This link joins a robot's shoulder to its elbow: parallel axes, 600 mm apart. Every kilogram loads the shoulder motor.

Depth counts from the shoulder reducer's output face, positive away from the robot; angles from straight ahead, elbow at 90°.
- Shoulder output: 136 mm disc; ten M10 on a 108 mm circle at −83, −62, −41, 10, 43° and opposite; 10 mm pin at 76°.
- Elbow output: depth 4; 102 mm disc; six M8 on 80 mm at −26, 0, 26° and opposite; 8 mm pin at 270°.
- Fixed reducer noses, 158 and 120 mm across, end at −10 and −4; their flanges, 194 and 148 mm across, at −31 and −23.
- The elbow's casting swings past at −31.
- Shoulder buffers on the turret: depth −49, radius 130. Their blocks' screw heads end at −30; the turret's face lies at −60.
- Two M10-stud elbow buffers: 513 mm up, ±21.
- On the outer face, a cover plate with six M5 at 112, 215 and 415 mm up and two M6 at 442, all at ±40; and a cable box with four M5 at 272 and 360, ±39.

Peak torques are 1029 and 412 N m. Both reducers are greased from outside. 300 a year.

Weight and a long, hollowed shape point to A356, sand cast with a core in each hub. Both reducer seats are bored in one set-up, which keeps the axes parallel.

The link is 68 mm thick and about 114 mm deep at its waist. Three pockets, 66 mm wide and 58 mm deep, open outward and leave a floor and two rims, with 10 mm ribs between them. The rims alone have a section modulus near 90,000 mm³, so 1029 N m gives 11 MPa; the depth is there for stiffness.

The M10 screws clamp 39 mm of metal. At 27 kN each, friction holds 10 × 27,000 × 0.12 × 0.054 = 1,750 N m. Spot faces take hardened washers, as the alloy is soft.

A tapered lug between 110 and 150 mm radius meets the shoulder buffers. Two M10 threads take the elbow's. Drilled ways lead grease through both hubs.

The part in CadQuery (millimetres):

```python
"""Upper arm, from the shoulder (J2) at z = 0 to the elbow (J3) at z = 600; y points straight ahead.

The shoulder reducer's output face lies at x = -112, and depth grows toward -x.
"""

import math
import cadquery as cq


def polar(radius, angle, centre=(0, 0)):
    return centre[0] + radius * math.cos(math.radians(angle)), centre[1] + radius * math.sin(math.radians(angle))


def grid(across, up):
    return [(a, b) for a in across for b in up]


UPPER_ARM = 600
DRAFT = 1.2
LEAD_IN = 0.8
PITCH = {5: 0.8, 6: 1, 10: 1.5}
CLEAR = {8: 9, 10: 11}
HARD_WASHER = {8: (8.4, 15, 1.6), 10: (10.5, 18, 1.6)}  # ISO 7092, 300 HV
DOWEL_DEPTH = 10
J2_BOLTS = [polar(54, a + half) for half in (0, 180) for a in (-83, -62, -41, 10, 43)]
J3_BOLTS = [polar(40, a + half) for half in (0, 180) for a in (-26, 0, 26)]
J2_NOSE, J2_CARRIER, J2_DOWEL = 158, (136, 60), polar(54, 76)
J3_NOSE, J3_CARRIER, J3_DOWEL = 120, (102, 48), polar(40, 270)
SPOT_FACE = 2
RING_LEFT = -52
ARM_INSIDE, ARM_PARTING, ARM_OUTSIDE, ARM_HEAD = -85, -91, -153, -92
ARM_SECTIONS = [(ARM_INSIDE, 97, 53, 72), (ARM_PARTING, 100, 57, 75), (-120, 99, 56, 74), (-141, 88, 54, 67), (-150, 79, 52, 60), (ARM_OUTSIDE, 72, 48, 54)]
ARM_WAIST, ARM_BLEND = (225, 480), 220
HUB_FLAT, HUB_FLAT_ANGLES = 97, (-32, -60, -120, -148)
ARM_POCKETS, ARM_POCKET_HALF, ARM_FLOOR = [(104, 236), (246, 368), (378, 494)], 33, -95
ARM_PLATE_SCREWS, ARM_PLATE_BOLTS = grid((-40, 40), (112, 215, 415)), grid((-40, 40), (442,))
ARM_PANEL, ARM_PANEL_FACE = [(-50, 172), (-38, 158), (38, 158), (50, 172), (50, 484), (40, 496), (-40, 496), (-50, 484)], -83
ARM_LUG, ARM_LUG_FACE, LUG_DRAFT = [(2, 110), (24, 110), (30, 150), (-4, 150)], -56, 5
BUFFERS = [(-21, 513), (21, 513)]
BUFFER_STUD = (10, 18)
J3_NIPPLE, J2_PLUG = (-22, UPPER_ARM + 40), (0, 0)
BOX_SCREWS = grid((-39, 39), (272, 360))
J3_SEAT = -68
J3_RING = 148


def across(x, y=0, z=0):
    return cq.Workplane("YZ", origin=(x, y, z))


def rounded(corners, radius):
    """A face from corners (a, b), all with the same radius."""
    return cq.Sketch().polygon([*corners, corners[0]]).vertices().fillet(radius)


def holes(side, level, at, d, depth):
    """Holes entered from one side at one level."""
    return across(level).pushPoints(at).circle(d / 2).extrude(depth if side == "-X" else -depth)


def tapped(side, level, at, d, engaged):
    """Blind threads for screws that go in so far; a tap's hole goes on at the core size."""
    depth = engaged + 2 * PITCH[d]
    core = holes(side, level, at, d - PITCH[d], depth + 2 * PITCH[d])
    return holes(side, level, at, d, depth).union(core)


def spun(corners, z):
    """Revolves corners (x, r) about the joint's axis at that height."""
    return cq.Workplane("XY", origin=(0, 0, z)).polyline(corners).close().revolve(360, (0, 0, 0), (1, 0, 0))


def arm_outline(x, hub, half, head):
    """The arm seen along x: two hubs, joined by blended flanks."""
    def tangent(radius, reach):
        return math.degrees(math.atan2(reach, half) - math.acos(radius / math.hypot(half, reach)))

    low, high = tangent(hub, ARM_WAIST[0]), tangent(head, UPPER_ARM - ARM_WAIST[1])
    low_centre = (half + ARM_BLEND, ARM_WAIST[0] + ARM_BLEND * math.tan(math.radians(low / 2)))
    high_centre = (half + ARM_BLEND, ARM_WAIST[1] - ARM_BLEND * math.tan(math.radians(high / 2)))
    right = [
        polar(hub, low),
        *(polar(-ARM_BLEND, a, low_centre) for a in (low, low / 2, 0)),
        *(polar(-ARM_BLEND, a, high_centre) for a in (0, -high / 2, -high)),
        polar(head, -high, (0, UPPER_ARM)),
    ]
    left = [(-y, z) for y, z in reversed(right)]
    return (
        across(x)
        .moveTo(*right[0])
        .lineTo(*right[1])
        .threePointArc(right[2], right[3])
        .lineTo(*right[4])
        .threePointArc(right[5], right[6])
        .lineTo(*right[7])
        .threePointArc((0, UPPER_ARM + head), left[0])
        .lineTo(*left[1])
        .threePointArc(left[2], left[3])
        .lineTo(*left[4])
        .threePointArc(left[5], left[6])
        .lineTo(*left[7])
        .threePointArc((0, -hub), right[0])
        .close()
        .val()
    )


def upper_arm_casting():
    arm = cq.Workplane(obj=cq.Solid.makeLoft([arm_outline(*sizes) for sizes in ARM_SECTIONS], True))
    arm = arm.union(across(ARM_INSIDE).placeSketch(rounded(ARM_PANEL, 4)).extrude(ARM_PANEL_FACE - ARM_INSIDE, taper=20))
    arm = arm.union(across(ARM_INSIDE).placeSketch(rounded(ARM_LUG, 5)).extrude(ARM_LUG_FACE - ARM_INSIDE, taper=LUG_DRAFT))

    # flats on the shoulder hub, drafted both ways from the parting line
    slope = math.tan(math.radians(DRAFT))
    flat = (
        cq.Workplane("XY")
        .polyline([
            (ARM_INSIDE, HUB_FLAT - (ARM_INSIDE - ARM_PARTING) * slope),
            (ARM_PARTING, HUB_FLAT),
            (ARM_OUTSIDE, HUB_FLAT - (ARM_PARTING - ARM_OUTSIDE) * slope),
            (ARM_OUTSIDE, HUB_FLAT + 20),
            (ARM_INSIDE, HUB_FLAT + 20),
        ])
        .close()
        .extrude(30, both=True)
    )
    for angle in HUB_FLAT_ANGLES:
        arm = arm.cut(flat.rotate((0, 0, 0), (1, 0, 0), angle))

    for start, end in ARM_POCKETS:
        outline = cq.Sketch().rect(2 * ARM_POCKET_HALF, end - start).vertices().fillet(12)
        pocket = (
            across(ARM_OUTSIDE, z=(start + end) / 2)
            .placeSketch(outline)
            .extrude(ARM_FLOOR - ARM_OUTSIDE, taper=2)
            .faces(">X")
            .edges()
            .fillet(5)
        )
        arm = arm.cut(pocket)
    return arm


ARM_J3_BOLTS = [(y, UPPER_ARM + z) for y, z in J3_BOLTS]
ARM_J3_DOWEL = (J3_DOWEL[0], UPPER_ARM + J3_DOWEL[1])
ARM_BOLT_FACE, J2_CARRIER_SEAT, J3_CARRIER_SEAT = ARM_OUTSIDE + SPOT_FACE, RING_LEFT - J2_CARRIER[1], J3_SEAT - J3_CARRIER[1]

# the reducers' rooms, each with a bored seat for the carrier
J2_ROOM = spun([
    (ARM_INSIDE, 0),
    (ARM_INSIDE, J2_NOSE / 2 + 3),
    (ARM_INSIDE - 19, J2_NOSE / 2 + 3),
    (ARM_INSIDE - 19, J2_CARRIER[0] / 2 + LEAD_IN),
    (ARM_INSIDE - 19 - LEAD_IN, J2_CARRIER[0] / 2),
    (J2_CARRIER_SEAT, J2_CARRIER[0] / 2),
    (J2_CARRIER_SEAT, 0),
], 0)
J3_ROOM = spun([
    (ARM_INSIDE, 0),
    (ARM_INSIDE, J3_RING / 2 + 3),
    (ARM_HEAD, J3_RING / 2 + 3),
    (ARM_HEAD, J3_NOSE / 2 + 3),
    (ARM_HEAD - 18, J3_NOSE / 2 + 3),
    (ARM_HEAD - 18, J3_CARRIER[0] / 2 + LEAD_IN),
    (ARM_HEAD - 18 - LEAD_IN, J3_CARRIER[0] / 2),
    (J3_CARRIER_SEAT, J3_CARRIER[0] / 2),
    (J3_CARRIER_SEAT, 0),
], UPPER_ARM)

# a channel leads from the nipple to the carrier's bore
NIPPLE_OFFSET = (J3_NIPPLE[0], J3_NIPPLE[1] - UPPER_ARM)
CHANNEL_START, CHANNEL_END = 6, math.hypot(*NIPPLE_OFFSET) + 3
J3_GREASE_CHANNEL = (
    across(J3_CARRIER_SEAT, (CHANNEL_START + CHANNEL_END) / 2, UPPER_ARM)
    .rect(CHANNEL_END - CHANNEL_START, 7)
    .extrude(-2)
    .edges("|X")
    .fillet(3)
    .rotate((0, 0, UPPER_ARM), (1, 0, UPPER_ARM), math.degrees(math.atan2(NIPPLE_OFFSET[1], NIPPLE_OFFSET[0])))
)

UPPER_ARM_GREASE_WAYS = [
    holes("-X", ARM_OUTSIDE, [J2_PLUG, (0, UPPER_ARM)], 6.8, 53),
    holes("-X", ARM_OUTSIDE, [J3_NIPPLE], 5, 48),
]
UPPER_ARM_GREASE_THREADS = [
    holes("-X", ARM_OUTSIDE, at, d, 1.5 * d) for at, d in (([J2_PLUG, (0, UPPER_ARM)], 8), ([J3_NIPPLE], 6))
]
UPPER_ARM_CUTS = [
    holes("-X", ARM_OUTSIDE, J2_BOLTS, HARD_WASHER[10][1] + 1, SPOT_FACE),
    holes("-X", ARM_OUTSIDE, ARM_J3_BOLTS, HARD_WASHER[8][1] + 1, SPOT_FACE),
    holes("-X", ARM_BOLT_FACE, J2_BOLTS, CLEAR[10], 50),
    holes("-X", ARM_BOLT_FACE, ARM_J3_BOLTS, CLEAR[8], 46),
    tapped("-X", ARM_OUTSIDE, ARM_PLATE_SCREWS + BOX_SCREWS, 5, 10),
    tapped("-X", ARM_OUTSIDE, ARM_PLATE_BOLTS, 6, 10),
    J2_ROOM,
    J3_ROOM,
    J3_GREASE_CHANNEL,
    holes("+X", J2_CARRIER_SEAT, [J2_DOWEL], 10, DOWEL_DEPTH),
    holes("+X", J3_CARRIER_SEAT, [ARM_J3_DOWEL], 8, DOWEL_DEPTH),
    tapped("+X", ARM_INSIDE, BUFFERS, *BUFFER_STUD),
]

piece = upper_arm_casting()
for cut in UPPER_ARM_GREASE_WAYS + UPPER_ARM_CUTS + UPPER_ARM_GREASE_THREADS:
    piece = piece.cut(cut)

result = piece
```
